A robot's wrist is kept level by a straight link above the forearm, and this is the link's body.

- It joins two steel bearing eyes, each 70 mm across and 48 mm wide. Their axes are parallel and 1,020 mm apart; measure from the first eye's axis. Both are welded on.
- Working load: 1.8 kN of pull with the forearm at its highest. Allow 4 kN either way for braking.
- Stretch tilts the load: at the worst angle the link's lever is only 68 mm, and stretch may add no more than 0.05°.
- Users fix hose clips along its outer side with M5 screws.
- Indoors, painted with its eyes; no damp may collect inside.
- 300 a year.

Strength hardly matters here: 4 kN on about 366 mm² is some 11 MPa. Stretch is the better test. At 1.8 kN, 1,020 mm of steel gives 1,800 × 1,020 / (210,000 × 366) = 0.024 mm, which over a 68 mm lever is 0.02°. Plain S235 box section, 40 × 30 × 3 mm, is enough. Buckling is far off too. Euler's formula gives 94 kN, but the section yields at 235 × 366 N = 86 kN, so the formula flatters so stout a strut. The curve for cold-formed box section (EN 1993-1-1, curve c) gives about 48 kN, twelve times the 4 kN.

The 40 mm side stands in the plane of the arm. The 30 mm side leaves 9 mm of eye on each side for the weld. Both ends are sawn and then coped with a 70 mm hole saw, so that they fit round the eyes.

A box gives the hose clips a flat seat, which a round tube wouldn't. Three M5 holes on the outer side, at 56, 360 and 714 mm, also let the air out during welding. Screws close them afterwards.

The model, in CadQuery:

```python
"""Link tube."""

import cadquery as cq

FOREARM = 1020
EYE = (70, 48)
TUBE_START = 30
LINK_TUBE, LINK_STUDS, STUD_SCREW = (40, 30, 3, 5), (56, 360, 714), (5, 8, "ISO7380")  # the screws close the tube's vent holes, which also take hose clips

high, wide, wall, corner = LINK_TUBE
length = FOREARM - 2 * TUBE_START

bore = (
    cq.Workplane("YZ", origin=(TUBE_START, 0, 0))
    .rect(high - 2 * wall, wide - 2 * wall)
    .extrude(length)
    .edges("|X")
    .fillet(corner - wall)
)
eyes = (
    cq.Workplane("XY")
    .pushPoints([(0, 0), (FOREARM, 0)])
    .circle(EYE[0] / 2)
    .extrude(wide, both=True)
)
studs = (
    cq.Workplane("XY", origin=(0, 0, wide / 2))
    .pushPoints([(x, 0) for x in LINK_STUDS])
    .circle(STUD_SCREW[0] / 2)
    .extrude(-wall)
)

tube = (
    cq.Workplane("YZ", origin=(TUBE_START, 0, 0))
    .rect(high, wide)
    .extrude(length)
    .edges("|X")
    .fillet(corner)
    .cut(bore)
    .cut(eyes)
    .cut(studs)
)

result = tube
```
